The front hood of a barn washing robot tips forward about a level axis near the nose. Two lugs on the steel deck carry that axis and stop the open hood.

Measured from the hinge axis:
- The deck's top lies 29 mm below; its front edge is 26 mm behind.
- The hood's bracket has a flat web whose inner face stands 16 mm ahead of the axis when shut, and reaches 21 mm below it.
- The hood must stop after opening 65°.
- Each bracket ear turns on a shoulder screw with an 8 mm shoulder and an M6 thread 11 mm long. The shoulder seats on the lug's outer face.
- The open hood leaves about 5 Nm on the stops, shared by both lugs.
- Slurry and washdown; 200 lugs a year.

The lug has to be hinge and stop at once, so I put both into one flat outline: 6 mm stainless 304 plate, laser-cut and welded to the deck. No separate stop has to be set.

The M6 hole is tapped straight into the plate, which gives one diameter of thread. The shoulder seats on the plate's face.

When the hood has turned 65°, its web lies 16 mm from the axis and slopes 25° to the deck. The lug's lower front edge is cut on exactly that line. It begins 14 mm along the web from the point nearest the axis, and the web ends at 21 mm, so they meet over 7 mm. At the shortest lever, 14 mm, 5 Nm makes 360 N, or 180 N a lug.

The foot is about 32 mm long. Its front tip overhangs the deck's front edge by 1.7 mm, so 30 mm stand on the deck and can be welded. The rear edge slopes down to it, which puts the weld behind the load. The upper corners are rounded at 9 mm.

The part in build123d (millimetres):

```python
"""Hinge lug."""

import math
from functools import cache
from build123d import *

SKIN = 3                                   # formed ABS
SPINE = [(-726, 199), (-726, 518), (-85, 788), (160, 788), (240, 622)]      # outer line of the hood's middle
HINGE = (-704, 222)
HOOD_OPEN = 65
HINGE_T = 6
PAN_Z = 189
PAN_T = 4
DECK = PAN_Z + PAN_T
CUT = Mode.SUBTRACT


def polar(length, angle, start=(0, 0)):
    return start[0] + length * math.cos(math.radians(angle)), start[1] + length * math.sin(math.radians(angle))


def outline(points, radius=0):
    """A closed sketch with round corners; a third number at a corner is its own radius."""
    with BuildSketch() as sketch:
        Polygon(*[tuple(p[:2]) for p in points], align=None)
        for p in points:
            if r := (p[2] if len(p) > 2 else radius):
                fillet(sketch.vertices().sort_by_distance(tuple(p[:2]))[0], r)
    return sketch.face() if sketch.face().normal_at().Z > 0 else -sketch.face()


def holes(points, d, plane=Plane.XY, depth=10):
    """Holes through a plate that lies on plane."""
    add([Solid.make_cylinder(d / 2, depth + 1, Plane(plane.from_local_coords((*p, -1)), z_dir=plane.z_dir)) for p in points], mode=CUT)


@cache
def make_hinge_lug():
    """Its lower edge is the open hood's stop.
    Side view, x to the rear and y up. The origin is the robot's own, on the floor; the hinge axis stands at HINGE."""
    x, z = HINGE
    stop = lambda s: polar(s, HOOD_OPEN - 90, polar(x - SPINE[0][0] - SKIN - 3, 180 + HOOD_OPEN, HINGE))
    to_deck = (stop(0)[1] - DECK) / math.cos(math.radians(HOOD_OPEN))
    with BuildPart() as lug:
        extrude(outline([stop(14), stop(to_deck), (x + 56, DECK), (x + 14, z + 10, 9), (x - 10, z + 10, 9), (x - 10, z - 8, 6)]), HINGE_T)
        holes([HINGE], 6)
    return lug.part


result = make_hinge_lug()
```
